This part closes a PP-GF30 condensate sump for good, seals it under a boiler's heat exchanger and holds the foot of the flue duct, in wet gas up to 86 °C. From the centre of the joint with the sump (x right, y toward the wall), the sump is a 184 x 48 mm trough with a leg 72 wide, centred on x 56, forward to y -125, and round them a 3 mm flange, 230 x 92 with a leg 86 wide to y -132; the exchanger's flat flange, 230 x 92, lies 5.4 above, with a rubber strip 3.5 wide and 3 thick between, and M5 screws in 8 mm steel sleeves, 8.4 long, at (±106, ±22) and (-11, ±38). The duct stands at (56, -89): its 73 mm foot reaches 8 down from an 82 mm flange seated 11 up, with a 72 x 3 O-ring and two 2.9 mm screws 43.5 to either side. Make 100,000 a year.

I mould it in PP-GF30, the sump's own material, so that a hot plate can weld the two. The hot plate melts away about 1 mm of each part. Moulded at their finished size, cover and sump would end up some 2 mm shorter than their sleeves, and the strip, which is pressed by only 0.6 mm, would lie loose and leak. So the underside has 1 mm more where it meets the sump's flange, and I ask the sump's designer for the same on the flange; the welding machine's stops then set the finished height. A 7.9 mm drill clears the screw holes of melt before the sleeves go in.

The plate is 3 mm thick once welded, with a 184 x 48 mm gas opening. Round this run two rims 2.4 high, which hold the 3 mm strip in place and let it be squeezed by 20%. Pads of the same height surround the screws, with 7.9 mm holes that grip the steel sleeves.

In front of the opening the plate bridges the sump's 72 mm leg with nothing beneath it. Two ribs 14 deep stiffen it there, so that the strip stays pressed.

The duct's socket rises 11 mm. Its bore is 73.4 mm, and a wider seat at the mouth leaves about 2.4 mm for the 3 mm O-ring, again 20% squeeze. Bosses beside it take the two screws.

The part in FreeCAD (millimetres):

```python
"""Sump cover."""

import FreeCAD as App
import Part
from FreeCAD import Vector
from math import radians, sqrt, tan

FLUE = (0, -155)  # 60/100 concentric flue
PILOT = 2.3
HEAT_X = -56
HEAT_Y = -66
CHAMBER = (184, 48)
HEAT_FLANGE = (230, 92)
FLANGE_SCREWS = [(-106, -22), (-106, 22), (-11, 38), (106, 22), (106, -22), (-11, -38)]
SUMP_FLANGE_T = 3
WELD_STOCK = 1  # under the finished joint at z = 0; the hot plate melts it away
GROOVE = (5.2, 2.4)
SLEEVE_D = 8
FLUE_LOCAL = (FLUE[0] - HEAT_X, FLUE[1] - HEAT_Y)
SOCKET_HEIGHT = 11
DUCT_SCREWS = [(-43.5, 0), (43.5, 0)]


def post(d, z0, z1, draft):
    """A round boss or core pin, d across at z0, that narrows toward z1."""
    height = abs(z1 - z0)
    direction = Vector(0, 0, 1 if z1 > z0 else -1)
    return Part.makeCone(d / 2, d / 2 - height * tan(radians(draft)), height, Vector(0, 0, z0), direction)


def section(outline, z, inset=0):
    """The wire of a square-cornered, filleted outline at height z, moved inward by inset."""
    points, radius = outline
    corners = [Vector(x, y, z) for x, y in points]
    arcs = []
    for i, corner in enumerate(corners):
        before = (corner - corners[i - 1]).normalize()
        after = (corners[(i + 1) % len(corners)] - corner).normalize()
        centre = corner + (after - before) * radius
        r = radius - inset * before.cross(after).z  # inner corners grow, outer ones shrink
        arcs.append(Part.Arc(centre - after * r, centre + (before - after) * (r / sqrt(2)), centre + before * r))
    edges = []
    for i, arc in enumerate(arcs):
        following = arcs[(i + 1) % len(arcs)]
        edges.append(arc.toShape())
        edges.append(Part.LineSegment(arc.EndPoint, following.StartPoint).toShape())
    return Part.Wire(edges)


def prism(outline, z0, z1, draft):
    """An outline at z0, raised or sunk to z1 with draft."""
    inset = abs(z1 - z0) * tan(radians(draft))
    return Part.makeLoft([section(outline, z0), section(outline, z1, inset)], True, True)


def rounded(width, height, radius):
    x, y = width / 2, height / 2
    return [(-x, -y), (x, -y), (x, y), (-x, y)], radius


def grown(size, by):
    width, height, radius = size
    return rounded(width + 2 * by, height + 2 * by, radius + by)


def band(size, inner, outer, z0, z1, draft):
    """A closed strip between two offsets of an outline at z0, that narrows toward z1."""
    opening = grown(size, inner + abs(z1 - z0) * tan(radians(draft)))
    return prism(grown(size, outer), z0, z1, draft).cut(prism(opening, z1, z0, draft))


def sump_outline(size, leg, radius):
    """Under the exchanger, with a leg forward under the flue."""
    front = FLUE_LOCAL[1] - leg / 2
    x, y = size[0] / 2, size[1] / 2
    left, right = FLUE_LOCAL[0] - leg / 2, FLUE_LOCAL[0] + leg / 2
    corners = [(-x, -y), (left, -y), (left, front), (right, front), (right, -y), (x, -y), (x, y), (-x, y)]
    return corners, radius


SUMP_LEG, COVER_WIDTH = 2 * (CHAMBER[0] / 2 - FLUE_LOCAL[0]), 86
GROOVE_PATH = (CHAMBER[0] + 11, CHAMBER[1] + 11, 11)
DUCT_R = (36.5, 33)
DUCT_FLANGE = 41

rim, bore_r = SUMP_FLANGE_T + GROOVE[1], DUCT_R[0] + 0.2

cover = prism(sump_outline(HEAT_FLANGE, COVER_WIDTH, 4), -WELD_STOCK, SUMP_FLANGE_T, 1.5)
cover = cover.cut(prism(rounded(*CHAMBER, 6), SUMP_FLANGE_T, -WELD_STOCK, 1.5))
leg_front = FLUE_LOCAL[1] - SUMP_LEG / 2
leg = prism(rounded(SUMP_LEG, -leg_front, 8), -WELD_STOCK, 0, 1.5)  # no stock over the sump's leg
cover = cover.cut(leg.translated(Vector(FLUE_LOCAL[0], leg_front / 2, 0)))
for inner in (-GROOVE[0] / 2 - 2, GROOVE[0] / 2):  # the gasket lies between these rims
    cover = cover.fuse(band(GROOVE_PATH, inner, inner + 2, SUMP_FLANGE_T, rim, 2))

for x, y in FLANGE_SCREWS:
    cover = cover.fuse(post(SLEEVE_D + 3.6, SUMP_FLANGE_T, rim, 2).translated(Vector(x, y, 0)))
for x, y in FLANGE_SCREWS:
    cover = cover.cut(Part.makeCylinder((SLEEVE_D - 0.1) / 2, 20, Vector(x, y, -10)))

for y in (2.5, 8.5):  # ribs that carry the gasket across the flue way
    rib = prism(rounded(SUMP_LEG - 1, 2.4, 0.6), 0, -14, 1)
    cover = cover.fuse(rib.translated(Vector(FLUE_LOCAL[0], -CHAMBER[1] / 2 - y, 0)))

socket = post(2 * DUCT_FLANGE + 0.4, 0, SOCKET_HEIGHT, 1)
cover = cover.fuse(socket.translated(Vector(*FLUE_LOCAL, 0)))
step = SOCKET_HEIGHT - 4.4
bore = Part.makeCone(bore_r - 0.1, bore_r, step + WELD_STOCK, Vector(*FLUE_LOCAL, -WELD_STOCK))
seat = Part.makeCone(bore_r + 2.15, bore_r + 2.2, SOCKET_HEIGHT - step, Vector(*FLUE_LOCAL, step))
cover = cover.cut(bore).cut(seat)

for x, y in DUCT_SCREWS:
    at = Vector(FLUE_LOCAL[0] + x, FLUE_LOCAL[1] + y, 0)
    cover = cover.fuse(post(6.6, 0, SOCKET_HEIGHT, 1).translated(at))
    cover = cover.cut(post(PILOT, SOCKET_HEIGHT, 2, 0.5).translated(at))

result = cover.removeSplitter()
Part.show(result)
```
